A benchtop drying oven needs the roof of its cabinet, 2,000 a year, for indoor use at up to 70 °C. It closes a folded wall sheet, 1 mm thick and open at the rear, which measures 594 × 379 mm outside, with outer corners of R2.5 and a return 15 wide at each rear corner; the roof ends flush with it. Measured from the left wall and the roof's upper face, a rear cover on the plane of those returns has two 4.2 mm tapping screws at 280 and 434 across and 8 down, and a hinge plate, 50 wide and 6 thick, meets the underside right behind the front wall, centred at 565, where a door of about 9 kg pulls sideways or forward with 9 × 9.81 × 214 / 440 = 43 N, and its sprung pane, when latched, forward with 230 / 4 = 57 N.

The roof has to close three walls flush, give the rear cover a seat and hold the upper hinge plate. I make it of DC01 steel, 1 mm thick like the walls, so that both edges melt evenly in the weld. It is laser-cut, folded once and powder-coated with the cabinet; 2,000 a year don't pay for a press tool of this size.

The plate is 594 × 379 with corners of R2.5 and lies on the walls' upper edge, so the seam runs round the outside, where it can be ground flush. Only the rear edge is folded, 15 down. Without this flange the cover's upper edge would have nothing to lie on; it also has the two 3.2 pilot holes. It is 562 long and so ends 1 short of the return at each side, with reliefs 4 deep beside the bend. The front stays flat: the hinge plate is welded straight under it, and the door's pull runs in the plane of the sheet.

CAD program (OpenSCAD, mm):

```openscad
// Top. Lies on the shell's upper edge; the seam is welded and ground flush.
// x runs from the left wall, y from the front, z from the bench: the roof's upper face is z = 483.

$fn = 96;

WIDTH = 594;
DEPTH = 380;
HEIGHT = 450;
FOOT_H = 33;
TOP_Z = FOOT_H + HEIGHT;
SHEET = 1;
BEND_R = 1.5;
FOLD = SHEET + BEND_R;  // outside radius of a bend
REAR_Y = DEPTH - SHEET;  // the flanges on which the rear covers lie
FLANGE = 15;
PILOT = 3.2;
REAR_SCREW_EDGE = 8;
REAR_COVER_SCREWS = [for (x = [280, 434]) [x, TOP_Z - REAR_SCREW_EDGE]];

function arc(centre, r, from, to, steps = 24) =
    [for (i = [0 : steps])
        let (a = from + (to - from) * i / steps)
        centre + r * [cos(a), sin(a)]];

// Section of the bent rear flange, with y across and z up.
module strip() {
    bend = [REAR_Y - FOLD, TOP_Z - FOLD];
    polygon(concat(
        [[REAR_Y, TOP_Z - FLANGE]],
        arc(bend, FOLD, 0, 90),
        [[REAR_Y - FLANGE, TOP_Z], [REAR_Y - FLANGE, TOP_Z - SHEET]],
        arc(bend, BEND_R, 90, 0),
        [[REAR_Y - SHEET, TOP_Z - FLANGE]]
    ));
}

// Pilot holes for the upper screws of the rear cover.
module rear_pilots() {
    for (p = REAR_COVER_SCREWS)
        translate([p[0], REAR_Y, p[1]])
            rotate([90, 0, 0])
                cylinder(d = PILOT, h = 4 * SHEET, center = true);
}

module top() {
    difference() {
        union() {
            translate([0, 0, TOP_Z - SHEET])
                linear_extrude(SHEET)
                    difference() {
                        translate([FOLD, FOLD])
                            offset(r = FOLD)
                                square([WIDTH - 2 * FOLD, REAR_Y - 2 * FOLD]);
                        translate([WIDTH / 2, REAR_Y])
                            square([WIDTH - 2 * FLANGE + 1, 8], center = true);  // bend reliefs
                    }
            translate([FLANGE + 1, 0, 0])
                rotate([90, 0, 90])
                    linear_extrude(WIDTH - 2 * (FLANGE + 1))
                        strip();
        }
        rear_pilots();
    }
}

top();
```
